Driven wheel of a 180 kg robot: we need the piece that holds its axle's bearings.

Measure outward from the outer face of a 6 mm steel bracket with a 54.3 bore. Behind the bracket sits a gearbox with a 47 h7 spigot, 3 long, and four M6 threads on a 72 circle. Two 6204 bearings (20 × 47 × 14) sit on the axle at 0 to 14 and 24 to 38. A seal 28 × 40 × 7 must keep floor water out. The wheel's hub reaches in to the outer bearing with a 28 mm sleeve, on which the seal runs, and widens to 40 at 49. Up to there a radius of 76 is free.

The wheel puts 880 N on the axle at 60. The bearings may float 0.5 endwise at most, and the gearbox must not press on them. 2,000 a year.

Everything here is concentric, so it is turned from 6061-T6 bar and then drilled. One 47 H7 bore takes both bearings and, at its inner end, centres the gearbox's spigot. A 54 mm spigot enters the bracket.

The bearings are held between a shoulder at 38 and a circlip. Groove and shoulder are cut in one chucking, which leaves 0.25 of float. The gearbox's spigot ends 1 short of the circlip, so it can't load the bearings.

The outer bearing bears 880 × 53 / 24 = 1,940 N. The barrel round it is 58 across, a wall of 5.5. A 40 H8 bore at the end holds the seal, and the housing stops at 46, 3 before the hub widens. Four 6.6 holes in an 84 × 6 flange let the same M6 screws clamp housing, bracket and gearbox.

The model, in build123d:

```python
"""Bearing housing."""

import math
from itertools import count
from build123d import *

def circle_of(radius, count, first=45, centre=(0, 0)):
    turns = [math.radians(first + 360 * k / count) for k in range(count)]
    return [(centre[0] + radius * math.cos(t), centre[1] + radius * math.sin(t)) for t in turns]


CLEAR = {3: 3.4, 4: 4.5, 5: 5.5, 6: 6.6, 8: 9}  # ISO 273 medium
GEARBOX_BOLTS = circle_of(36, 4)
HOUSING_PILOT = 54
CIRCLIP_GROOVE = (49.5, -2, -0.15)
HOUSING_STEPS, HOUSING_BORE = (-5.5, [(HOUSING_PILOT, 0), (84, 6), (58, 46)]), (-5.5, [(47, 38), (40, 46)])  # 47 H7 for 6204, 40 H8 for the lip seal


def rod(d, z0, z1, at=(0, 0)):
    return Solid.make_cylinder(d / 2, abs(z1 - z0), Plane((*at, min(z0, z1))))


def cut(*shapes):
    add(list(shapes), mode=Mode.SUBTRACT)


def holes(places, d, depth=40):
    """Holes along the screws that stand at these places."""
    cut(*[place * rod(d, 1, -depth) for place in places])


def upright(points, z):
    return [Pos(x, y, z) for x, y in points]


def lathe_line(steps, side=1, edge=0.5):
    """(radius, z) along a stepped shaft (side 1) or bore (-1), with a lead-in chamfer on each edge that stands out."""
    z, rows = steps
    sizes, points = [-side * math.inf, *(d for d, _ in rows), -side * math.inf], []
    for before, (d, end), after in zip(sizes, rows, sizes[2:]):
        r = d / 2
        points += [(r - side * edge, z), (r, z + edge)] if side * (d - before) > 0 else [(r, z)]
        points += [(r, end - edge), (r - side * edge, end)] if side * (d - after) > 0 else [(r, end)]
        z = end
    return points


def revolved(*points):
    with BuildPart() as body:
        with BuildSketch(Plane.XZ):
            Polygon(*points, align=None)
        revolve(axis=Axis.Z)
    return body.part


def stepped(steps, bore=None, edge=0.5):
    outside = lathe_line(steps, 1, edge)
    inside = lathe_line(bore, -1, 0.5 if bore[1][0][0] > 10 else 0.05) if bore else [(0, outside[0][1]), (0, outside[-1][1])]
    return revolved(*outside, *reversed(inside))


with BuildPart() as housing:
    add(stepped(HOUSING_STEPS, HOUSING_BORE))
    cut(rod(*CIRCLIP_GROOVE))
    holes(upright(GEARBOX_BOLTS, 6), CLEAR[6])

result = housing.part
```
